The motor shaft in a robot's wrist runs in two small ball bearings, and something must keep their inner rings apart.

- Shaft: 8.004 mm, ground, up to 3,000 rpm.
- Bearings: each 5 mm wide. From the front face of the first to the rear face of the second is 14 mm.
- Inner rings: 10.6 mm across at their faces. The seals start beyond that and must not be touched.
- Round the gap: a fixed spring washer with a 12.8 mm bore.
- The second ring is pressed on until it stops; allow 300 N.
- The part must slide over the ground shaft without scoring it.

One wrist an arm makes 40 a year.

Two bearings take 10 of the 14 mm, so the spacer is a sleeve 4 mm long. Its length sets the bearings' distance, so both ends are faced square on the lathe.

The outside is 10 mm. That stays within the inner rings' 10.6 mm, off the seals, and 1.4 mm clear of the spring washer all round. The bore is 8.1 mm, so the sleeve slides over the ground shaft with about 0.05 mm a side.

What is left is a wall of 0.95 mm. With 0.2 mm chamfers on all four edges, each end bears on about 15 mm², and the 300 N of pressing makes 20 MPa. Stainless 303 carries that easily, turns cleanly at this size and needs no coating that would change the length.

CAD program (build123d, mm):

```python
"""Small spacer."""

import math
from types import SimpleNamespace as Sizes
from build123d import *

CLAMP_NIP, CLAMP_SHIM = 0.08, 0.2
EDGE = 0.4  # chamfer of turned edges
CABLE_WAY = 10  # from a stem's pocket to the room under the cap
GEAR_14 = Sizes(name="strain wave reducer, cup component set 14, 100 to 1, 7.8 N m, with 39 h6 pilots and an 8 H7 bore", od=50, wide=6, pilot=39, lip=2, pcd=44, screws=6, pitch_d=35.56, cup=18.5, boss=23,
                spigot=2.4, bore=11, boss_pcd=17, hub=14.6, proud=4, shaft=8, grams=(40, 18, 27), rated=7.8, peak=28)
MOTOR_50 = Sizes(name="frameless torque motor 50 x 8, bore 26, 0.25 N m, Hall sensors", od=50, stack=8, head=4, gap_d=35, bore=26, rim=1.6, wire=1.4, grams=(39.6, 43, 32.5, 1.9))
OVERHANG = 2
HALL_BOARD = 2.5
ROLLER_25 = Sizes(name="crossed roller bearing 25 x 41 x 8, split outer ring, 3.83 kN", bore=25, od=41, wide=8, pitch_d=32.7, roller=3, shim_bore=35, grams=(29, 21))
WAVE_16 = Sizes(name="wave spring washer for bearing 625, 15.6 x 12.8 x 0.2, 20 N", od=15.6, bore=12.8, thick=0.2, high=0.9, grams=0.12)  # 1.9 high when free
BALL_688 = Sizes(name="deep groove ball bearing 688-2RS C3, 8 x 16 x 5", bore=8, od=16, wide=5, race=10.6, ball=2.4, grams=(2.3, 1.7), wave=WAVE_16)
ROD_D = 3
ROD_SEAL = Sizes(bore=ROD_D, od=6, wide=2, wall=0.4, grip=0.1)
NOSE = 4  # of a rotor shaft, past the wave generator
FRICTION_SHIM = 0.15  # between cup and hub, where six M3 hold 85 N m with it; and on both sides of the roller bearing's inner ring, where six M4 hold 190 and the wrist's five M3 45
CUP_RELIEF = 0.65  # with the shim and the cup's own step, 1 mm for its floor to flex
WINDING_ROOM = 1  # round the end windings, and twice that to the steel screw heads
WALL = Sizes(thick=5, bore=20, window=8)  # behind the motor; its window and its slot pass the motor's two plugs
FACE_GROOVE = Sizes(deep=0.75, cord=1)
RING = Sizes(thick=6, gap=1, sink=3.2, notch=6, pilot=1)  # the black joint rings
BOARD = Sizes(d=51, thick=1.6, flats=(42, 44), bay=16.5, bay_wide=19, bay_corner=1, posts=44, hole=2.7, clear=9.5)
MAGNET = Sizes(d=6, thick=2, gap=2.2, holder=7.5, proud=0.3, socket=2, rod_gap=0.2)


def drive(**sizes):
    """A drive's stations along its axis, from the output back to the board."""
    g = Sizes(**sizes)
    g.bore = g.gear.od + 0.04  # the stator is bonded in it
    g.ring_top = g.ring - CLAMP_NIP
    g.roller_top = g.ring + RING.pilot
    g.ledge = g.roller_top + CLAMP_SHIM
    g.roller_low = g.roller_top - g.roller.wide
    g.hub_top = g.roller_top + 2.5
    g.cup_seat = g.roller_low - g.collar_thick - CUP_RELIEF
    g.cup_end = g.cup_seat - FRICTION_SHIM
    g.spline_front = g.cup_end - g.gear.cup
    g.spline_back = g.spline_front - g.gear.wide
    g.rod_seal = g.spline_front + NOSE - ROD_SEAL.wide - 0.3
    g.front_seal = g.spline_front + g.gear.lip + FACE_GROOVE.deep
    g.face_ring = g.gear.pilot - 2 * FACE_GROOVE.cord
    g.flange_back = g.spline_back - 3
    g.ball_front = g.spline_back - 6
    g.stack_front = g.flange_back - 3 - 2 * WINDING_ROOM - g.motor.head
    g.stack_back = g.stack_front - g.motor.stack
    g.rotor_back = g.stack_back - OVERHANG
    g.set_screw = g.rotor_back - 4.5
    g.tail = g.rotor_back - 7.5
    g.wall_front = g.stack_back - g.motor.head - HALL_BOARD - 1
    g.wall_back = g.wall_front - WALL.thick
    g.board = g.wall_back - g.standoff
    g.shaft_end = g.board + BOARD.clear
    g.magnet = g.board + MAGNET.gap
    g.rod_end = g.magnet + MAGNET.thick + MAGNET.rod_gap
    g.leads_r = (g.motor.od / 2 - g.motor.rim + g.motor.gap_d / 2 + 1.3) / 2
    g.window_r = g.gear.od / 2 - CABLE_WAY / 2
    g.cable_way = g.wall_back - g.way_back
    g.wires = g.cable_way + 1.2
    return g


SMALL = drive(gear=GEAR_14, motor=MOTOR_50, roller=ROLLER_25, ball=BALL_688, ring=13, clamp=8, brake=False, cup_room=36.5, hub_collar=31, collar_thick=2.2,
              hub_m=3, hub_pcd=13.5, hub_screws=5, dowel=(6.75, 30), body=37, neck=32, boss=20, bell=22, sleeve_ring=47, ring_screw=25, way_back=-2.5, bush_sunk=2, slot_r=19, slot=18, standoff=10)
DOWN = (Align.CENTER, Align.CENTER, Align.MAX)


def cut_holes(*patterns):
    """Holes in the part that is being built; threads are plain, at their major diameter."""
    for p in patterns:
        with Locations(*[place * Pos(0, 0, p.lead) for place in p.places]):
            Cylinder(p.d / 2, p.depth + p.lead, align=DOWN, mode=Mode.SUBTRACT)
            if p.m or p.ream:
                Cylinder((p.m or p.ream) / 2, p.thread + p.lead, align=DOWN, mode=Mode.SUBTRACT)


def turned(top, outside, inside, edge=EDGE, bevel=0):
    """bevel: a larger chamfer round the top."""
    return Sizes(top=top, low=outside[-1][1], outside=outside, inside=inside, edge=edge, bevel=bevel)


def contour(shape, inner=False):
    """The outside or the inside as points (r, z) from the top down, with a chamfer on every edge that stands out."""
    steps, way = (shape.inside, 1) if inner else (shape.outside, -1)
    points, start = [], shape.top
    for k, (d, end) in enumerate(steps):
        for z, along, neighbour in ((start, -1, k - 1), (end, 1, k + 1)):
            face = way * (steps[neighbour][0] - d) / 2 if 0 <= neighbour < len(steps) else math.inf
            if not 0 <= neighbour < len(steps):
                face = (shape.outside[0 if along < 0 else -1][0] - shape.inside[0 if along < 0 else -1][0]) / 2
            c = round(min(shape.edge, 0.3 * face, 0.4 * (start - end)), 2) if face > 0 and d else 0
            if z == shape.top and not inner:
                c = max(c, shape.bevel)
            points += [(d / 2 + way * c, z), (d / 2, z + along * c)][::-along] if c else [(d / 2, z)]
        start = end
    return points


def section(shape):
    with BuildSketch(Plane.XZ) as sketch:
        with BuildLine():
            Polyline(*contour(shape), *contour(shape, inner=True)[::-1], close=True)
        make_face()
    return sketch.sketch


def turned_piece(shape, *patterns):
    with BuildPart() as piece:
        revolve(section(shape), axis=Axis.Z)
        cut_holes(*patterns)
    return piece.part


def spacer_shape(g, long=None):
    """Between the two ball bearings' inner rings; a short one lies between the rear one and the rotor hub."""
    return turned(long or g.ball_front - g.stack_back - 2 * g.ball.wide, [(g.ball.bore + 2, 0)], [(g.ball.bore + 0.1, 0)], edge=0.2)


result = turned_piece(spacer_shape(SMALL))
```
